Captive screw, 2,000 a year, that fastens a plug-in card's front panel to the rack.

It lives in a sleeve fixed in the panel. Measure from the sleeve's front face, where the head seats. The sleeve is 5.5 mm across there and tapped M2.5 x 0.45 for the first 1.3 mm; then a plain 2.55 mm bore runs to 6.3 mm. The panel's back lies at 5.1 mm.

Tight, the screw must reach at least 6 mm behind the panel's back into the rack's M2.5 thread. Drawn back, it may stand no more than 2.5 mm behind it. It must not drop out, nor may its thread leave the bore at either end of that travel, or it would droop and jam. Technicians use a flat screwdriver. If someone pulls the card before loosening the screws, one may see 90 N. Dry indoor air.

Length first: 5.1 + 6.5 = 11.6 mm under the head puts the tip 6.5 mm behind the panel.

The thread must pass the tapped part of the sleeve and then run free, so a plain neck follows the head. It is 1.9 mm across, just under the thread's root, and 5.8 mm long. Drawn back, the thread stops behind the tapped 1.3 mm, so the travel is 4.5 mm and the tip stays 2 mm behind the panel. Tight, the thread begins at 5.8 mm, with 0.5 mm still inside the 6.3 mm bore to guide it. The tip is bevelled by 0.3 mm to find the rack's thread.

The neck is the weakest section: 90 / 2.84 = 32 MPa from a pull, plus the tightening. C45 steel, hardened and tempered to class 8.8, gives it ample reserve.

The head matches the sleeve at 5.5 mm. It is 1.6 mm high, with a slot 1 mm wide and 0.8 mm deep. The screw is turned and threaded from bar, slotted, hardened and nickel-plated.

The part in CadQuery (millimetres):

```python
"""Rack screw."""

import cadquery as cq

THREAD = 2.5
NECK_D = 1.9
NECK_L = 5.8
RACK_L = 11.6
HEAD_D, HEAD_H, SLOT_W, SLOT_DEEP, BEVEL = 5.5, 1.6, 1, 0.8, 0.3  # rack screw's head

screw = (
    cq.Workplane("XZ")
    .polyline([
        (0, -RACK_L), (NECK_D / 2, -RACK_L), (THREAD / 2, BEVEL - RACK_L), (THREAD / 2, -NECK_L), (NECK_D / 2, BEVEL - NECK_L),
        (NECK_D / 2, 0), (HEAD_D / 2, 0), (HEAD_D / 2, HEAD_H - BEVEL), (HEAD_D / 2 - BEVEL, HEAD_H), (0, HEAD_H),
    ])
    .close()
    .revolve(360, (0, 0, 0), (0, 1, 0))
    .faces(">Z")
    .workplane(origin=(0, 0, HEAD_H))
    .rect(2 * HEAD_D, SLOT_W)
    .cutBlind(-SLOT_DEEP)
)

result = screw
```
